A steel box on top of an electrical cabinet encloses the backs of a controller and an emergency stop. This is its left wall. Datum: the cabinet top's rear edge; (forward, up).

- The box's 1.5 mm back and top sheet runs, over its outside, through (12, 0), (12, 90), (100, 273) and (217, 273).
- Its sill, over the outside, steps up at 171.5 forward to 24.5, then runs on to 217.
- A front plate, its back at 223.5, closes the box through 10 mm foam.
- Two sensor cables, Ø5.7, leave through this wall. Each must be sealed and held against a pull.
- Dust and splashes stay out; mains terminals are inside.
- 600 a year.

The wall follows the outside of the two folded sheets, so their ends butt against its inner face and one weld runs round the edge from outside. Laser cutting gives that outline directly. Nothing is folded, and 1.5 mm DC01 matches the sheets it is welded to.

The front edge stops at 217. That leaves 6.5 mm to the front plate and presses the 10 mm foam by 35%.

The cables go through M16 glands, which both seal and grip. Their Ø16.5 holes lie 85 and 125 forward and 40 up. The 40 mm between them leaves room to turn a spanner on either nut, and the low place lets the cables come in near the cabinet's top, where they can be tied down.

The rear corners have R3, to follow the bends of the back sheet.

CAD program (OpenSCAD, mm):

```openscad
// Left box side. The origin is the cabinet top's rear edge; x runs to the rear, so
// places forward of it are negative, and y runs up. z = 0 is the wall's outer face.

$fn = 96;

WIDTH = 1050;
PANEL_T = 1.5;
CABINET_BACK = -300;
BOX_KNEE = [-12, 90];
BOX_BROW = [-100, 273];
BOX_SILL = [-170, 26];
BOX_GAP = 6.5;
BOX_GLANDS = [[-85, 40], [-125, 40]];

BOX_FRONT = PANEL_T + BOX_GAP - WIDTH / 2 - CABINET_BACK;
step = BOX_SILL.x - PANEL_T;
shelf = BOX_SILL.y - PANEL_T;
eps = 0.01;

function xy(p) = [p.x, p.y];
function unit(v) = v / norm(v);

// The arc of radius r that rounds corner p between its neighbours a and b.
function arc(a, p, b, r, n = 24) =
    let (
        u = unit(a - p),
        v = unit(b - p),
        half = acos(u * v) / 2,
        centre = p + unit(u + v) * r / sin(half),
        from = p + u * r / tan(half) - centre,
        start = atan2(from.y, from.x),
        sweep = sign(u.y * v.x - u.x * v.y) * (180 - 2 * half)
    )
    [for (i = [0 : n]) centre + r * [cos(start + sweep * i / n), sin(start + sweep * i / n)]];

// A polygon through [u, v] or [u, v, corner radius].
module outline(points) {
    n = len(points);
    polygon([
        for (k = [0 : n - 1])
            let (p = points[k])
            each len(p) > 2
                ? arc(xy(points[(k + n - 1) % n]), xy(p), xy(points[(k + 1) % n]), p[2])
                : [p]
    ]);
}

module holes(d, spots, start, end) {
    for (s = spots)
        translate([s.x, s.y, start - eps])
            cylinder(d = d, h = end - start + 2 * eps);
}

difference() {
    linear_extrude(PANEL_T)
        outline([
            [BOX_KNEE.x, 0],
            [BOX_KNEE.x, BOX_KNEE.y, 2 * PANEL_T],
            [BOX_BROW.x, BOX_BROW.y, 2 * PANEL_T],
            [BOX_FRONT, BOX_BROW.y],
            [BOX_FRONT, shelf],
            [step, shelf, PANEL_T],
            [step, 0]
        ]);
    holes(16.5, BOX_GLANDS, 0, PANEL_T);
}
```
